A wheeled serving robot has a rocker on each side that carries a drive wheel and a castor. We need the pin it swings on.

- It stands out sideways from the end of an aluminium beam, which has a reamed 15 mm hole, 30 mm deep. The beam's end face is the datum.
- The rocker runs on two plain plastic bushes with 15 mm bore and 23 mm flanges. Over the flanges it measures 27 mm, and the inner flange must stand 2 mm off the datum.
- The rocker swings ±5.5° and needs about 0.2 mm of end play. It must come off for service.
- Worst load: 450 N upward at the wheel, 70 mm out from the datum.
- Indoors, with mop water about. 400 a year.

The worst section is at the beam's face: 450 N × 70 mm = 31.5 N m. On 15 mm that is 95 MPa, comfortable for C45.

The pin is turned from both ends of 23 mm bright bar, and the bar's own skin stays as a collar 2 mm thick. The collar seats on the beam and holds the inner flange at its 2 mm. The shank is 28 mm long and 15.03 mm in diameter, a press fit in the reamed hole, with a 2 mm lead-in taper so that it starts straight. The journal is 14.96 mm, so the bushes turn freely. Both diameters are ground. Bare C45 rusts in mop water, and with only 0.04 mm of room in the bushes a rusty journal would wear them and hold the rocker fast. So once the pin is pressed in, its journal, collar, groove and outer end are coated with a water-resistant grease that suits the bushes' plastic, before the rocker goes on. The shim and the circlip get the same grease. At each service the rocker comes off, and the old grease is wiped away and renewed.

The outer flange ends 29 mm from the beam. A 1 mm shim follows after 0.2 mm of play, then a 1.1 mm groove, 14.3 mm in diameter, for a standard 15 mm circlip. With the beam taken off the robot, the rocker comes off by removing that ring, and the pin stays in the beam.

The part in FreeCAD (millimetres):

```python
"""Pivot pin. Bare C45: what stands out of the beam is greased at assembly and at each service."""

import FreeCAD as App
import Part
from FreeCAD import Vector

ARM_X = 155.5
ARM_W = 25
PIN_D = 15
PIN_COLLAR, PIN_SHANK, PIN_TIGHT, PIN_PLAY = (23, 2), 28, 0.03, 0.04
BUSH_FLANGE = (23, 1)
SHIM = (21, 15.1, 1)
END_PLAY = 0.2
BEAM = (280, 30, 40)
CIRCLIPS = {15: (14.3, 2.2, 3.6, 3.3), 17: (16.2, 2.3, 3.8, 3.3)}  # DIN 471: groove, width, lug, gap
GROOVE = 1.1  # width of a DIN 471 groove
LEAD_IN = 0.5


def turned(*points):
    """A solid of revolution about z from its (radius, z) outline."""
    corners = [Vector(r, 0, z) for r, z in points]
    face = Part.Face(Part.makePolygon(corners + corners[:1]))
    return face.revolve(Vector(0, 0, 0), Vector(0, 0, 1), 360)


SHIM_AT = ARM_X - BEAM[0] / 2 + ARM_W / 2 + BUSH_FLANGE[1] + END_PLAY  # along the pin, from the beam's end
PIN_GROOVE = SHIM_AT + SHIM[2]
PIN_END, SHANK_R, JOURNAL_R = PIN_GROOVE + 3.3, (PIN_D + PIN_TIGHT) / 2, (PIN_D - PIN_PLAY) / 2
PIN_INBOARD = [(SHANK_R - LEAD_IN, -PIN_SHANK), (SHANK_R, 2 - PIN_SHANK), (SHANK_R, 0), (PIN_COLLAR[0] / 2, 0)]
PIN_OUTBOARD = [(JOURNAL_R - LEAD_IN, PIN_END), (JOURNAL_R, PIN_END - LEAD_IN), (JOURNAL_R, PIN_COLLAR[1]), (PIN_COLLAR[0] / 2, PIN_COLLAR[1])]

pin = turned((0, -PIN_SHANK), *PIN_INBOARD, *PIN_OUTBOARD[::-1], (0, PIN_END))
groove_at = Vector(0, 0, PIN_GROOVE)
ring = Part.makeCylinder(PIN_D, GROOVE, groove_at).cut(Part.makeCylinder(CIRCLIPS[PIN_D][0] / 2, GROOVE, groove_at))
pin = pin.cut(ring)

result = pin
Part.show(result)
```
